- Grips flat work by vacuum, as one of four on a robot gripper. 4,000 a year.
- Pull needed: at least 41 N at 60 kPa below the air.
- Work: sheet blanks, boxes and moulded panels, some slightly warped, some oily. Thin sheet drawn into the mouth must not shut off the air.
- Datum: the front of a steel washer, 14 mm across, on which it sits.
- A hollow screw clamps it from the front. The screw's shoulder is 8 mm across and 3.3 mm long; its head is 11 mm across and ends 5.5 mm from the datum. The clamped joint must seal against the washer.
- The lip may stand up to 35 mm from the datum.

41 N at 60 kPa takes 690 mm², so the lip is 30 mm across and draws 42 N over its full area; a pull test must confirm it. Warped work asks the lip to tilt, and one bellows fold allows that within a length of 22 mm. Nitrile rubber of 60 Shore A resists the oil. It is press-cured; two slides form the waist, and the fold strips off the core.

The floor is 4 mm thick. The screw's 3.3 mm shoulder squeezes it by about a sixth, which makes the seal without another part. The 7.8 mm hole grips the 8 mm shoulder, and the 14 mm throat lets the 11 mm head through.

The neck has a 2.5 mm wall so that it stays round under vacuum while the fold moves. The lip thins to 0.65 mm to follow the surface. Eight small ribs round the throat hold thin sheet off, so that air still passes between them.

The model, in build123d:

```python
"""Cup. A bellows cup with one fold, of 60 Shore A."""

from build123d import *

EDGE = 0.3  # how deep the ribs root in the lip, and how high they stand at their outer ends
CUP_D, CUP_LENGTH = 30, 22
CUP_NECK_D, CUP_NECK_LENGTH = 17.5, 9
FOLD_D, FOLD_Z = 25.5, 14  # to the corner that the fold's radius rounds off
WAIST_D, WAIST_Z = 15.6, 16.7  # likewise
THROAT_D, THROAT_Z, THROAT_LENGTH = 14, 17.8, 1.8
FOLD_INSIDE_D, CUP_WALL = 21.6, 2.5  # the neck's wall stays round under an ejector's full vacuum
LIP_LAND = 0.65  # the thinnest lip that fills
CUP_FLOOR, CUP_HOLE = 4, 7.8
RIBS, RIB_FROM, RIB_TO, RIB_WIDTH, RIB_HEIGHT = 8, 7.8, 11, 1.6, 1.2


def half_section(points):
    """A sketch from (radius, z) corners, in a plane through the cup's axis."""
    with BuildSketch(Plane.XZ) as section:
        Polygon(*points, align=None)
    return section.sketch


def cup_section():
    neck, throat, lip, hole = CUP_NECK_D / 2, THROAT_D / 2, CUP_D / 2, CUP_HOLE / 2
    corners = [  # radius, height, and the radius that rounds the corner
        (hole, 0, 0), (neck, 0, 1.5), (neck, CUP_NECK_LENGTH, 3), (FOLD_D / 2, FOLD_Z, 1.5), (WAIST_D / 2, WAIST_Z, 0.6), (lip, CUP_LENGTH - LIP_LAND, 0),
        (lip, CUP_LENGTH, 0), (lip - LIP_LAND, CUP_LENGTH, 0), (throat, THROAT_Z, 0), (throat, THROAT_Z - THROAT_LENGTH, 0.5),
        (FOLD_INSIDE_D / 2, FOLD_Z - 0.2, 0.6), (neck - CUP_WALL, CUP_NECK_LENGTH + 0.5, 3), (neck - CUP_WALL, CUP_FLOOR, 0.8), (hole, CUP_FLOOR, 0)]
    with BuildSketch(Plane.XZ) as section:
        Polygon(*[(r, z) for r, z, _ in corners], align=None)
        for r, z, radius in corners:
            if radius:
                fillet(section.vertices().sort_by_distance((r, z))[0], radius)
    return section.sketch


section = cup_section()
slope = (CUP_LENGTH - THROAT_Z) / (CUP_D / 2 - LIP_LAND - THROAT_D / 2)
inner, outer = (THROAT_Z + slope * (r - THROAT_D / 2) for r in (RIB_FROM, RIB_TO))
with BuildPart(mode=Mode.PRIVATE) as rib:
    extrude(half_section([(RIB_FROM, inner - EDGE), (RIB_TO, outer - EDGE), (RIB_TO, outer + EDGE), (RIB_FROM, inner + RIB_HEIGHT)]), RIB_WIDTH / 2, both=True)
with BuildPart() as cup:
    revolve(section, Axis.Z)
    # Ribs keep a thin workpiece from shutting the throat
    with PolarLocations(0, RIBS):
        add(rib.part)

result = cup.part
```
